- One of two lugs that hold the pivot pin of a swinging castor beam under a vehicle's front platform.
- Datum: the pin's axis, which runs along the vehicle.
- The platform's flat underside lies 23 mm above the axis; the lug is welded to it. Two M6 threads for a motor's bracket come through the platform at the rear lug's outer face, 1 and 27 mm to the right of the axis; their screws end 1 mm above the underside.
- Pin: 20 mm, a sliding fit, in line with the second lug.
- The beam between the lugs swings 1.7° each way on flanged bushes; their 30 mm flanges run against the lug's inner face.
- A keeper, 16 × 38 × 4 mm, lies flat on one lug's outer face, centred 15 mm below the axis, with two M5 screws 26 mm apart. Either lug may get it.
- Room: a sensor arm lies 37 mm below the axis, or 31 mm at the top of its slots; gussets stand 109 mm to each side.
- Load: up to 3.6 kN upward from the pin, of which one lug may take 3.0 kN.
- 400 a year, indoors.

The pin sits only 23 mm under the platform, so the lug is short and wide. It is laser-cut from 8 mm S235, 136 mm long at the weld and 48 mm at the lower edge. The long root spreads the pin's push and resists side loads from the castors. On the rear lug, the weld along the outer face leaves out the middle 80 mm, or it would run into the two M6 threads; the inner face is welded along its full length.

The lower edge lies 25 mm under the axis. That leaves 15 mm of steel below the hole and 12 mm of air above the sensor arm, or 6 mm with the arm at the top of its slots. The lower corners are rounded 8 mm.

Pressure in the hole is 3,000/(20 × 8) = 19 MPa, which is low for mild steel.

The hole is drilled and reamed in line with its mate's after both lugs are welded, because welding would spoil a finished bore. Both lugs get the two M5 threads for the keeper, so one part fits either side.

The model, in FreeCAD:

```python
"""Beam lug. x runs across the vehicle and y up from the floor; the pin's axis is at x = 0, y = 105."""

import FreeCAD as App
import Part
from FreeCAD import Vector

PLATFORM_Z = 128
ROCKER_FILLET = 8
ROCKER_PIN_D = 20
LUG_PLATE = 8
KEEPER_SIZE = (16, 38, 3)
KEEPER_BITE = 3
KEEPER_OFFSET = ROCKER_PIN_D / 2 - KEEPER_BITE + KEEPER_SIZE[0] / 2
KEEPER_PITCH = 26
SWAY_Z = 105
SWAY_LUG_ROOT = 136
SWAY_LUG_TIP = 48
SWAY_LUG_Z = 80


def shifted(points, by):
    return [(x + by[0], y + by[1]) for x, y in points]


def pair(centre, apart, along="x"):
    return shifted([(s * apart / 2, 0) if along == "x" else (0, s * apart / 2) for s in (-1, 1)], centre)


SWAY_KEEPER_SCREWS = pair((0, SWAY_Z - KEEPER_OFFSET), KEEPER_PITCH)


def holes(d, points):
    return [Part.makeCylinder(d / 2, LUG_PLATE + 2, Vector(x, y, -1)) for x, y in points]


root, tip = SWAY_LUG_ROOT / 2, SWAY_LUG_TIP / 2
outline = Part.makePolygon([
    Vector(-root, PLATFORM_Z, 0),
    Vector(-tip, SWAY_LUG_Z, 0),
    Vector(tip, SWAY_LUG_Z, 0),
    Vector(root, PLATFORM_Z, 0),
    Vector(-root, PLATFORM_Z, 0),
])
lug = Part.Face(outline).extrude(Vector(0, 0, LUG_PLATE))
tip_corners = [
    e for e in lug.Edges
    if abs(e.CenterOfMass.y - SWAY_LUG_Z) < 1e-4 and abs(e.CenterOfMass.z - LUG_PLATE / 2) < 1e-4
]
lug = lug.makeFillet(ROCKER_FILLET, tip_corners)
lug = lug.cut(holes(ROCKER_PIN_D, [(0, SWAY_Z)]) + holes(5, SWAY_KEEPER_SCREWS))

result = lug
Part.show(result)
```
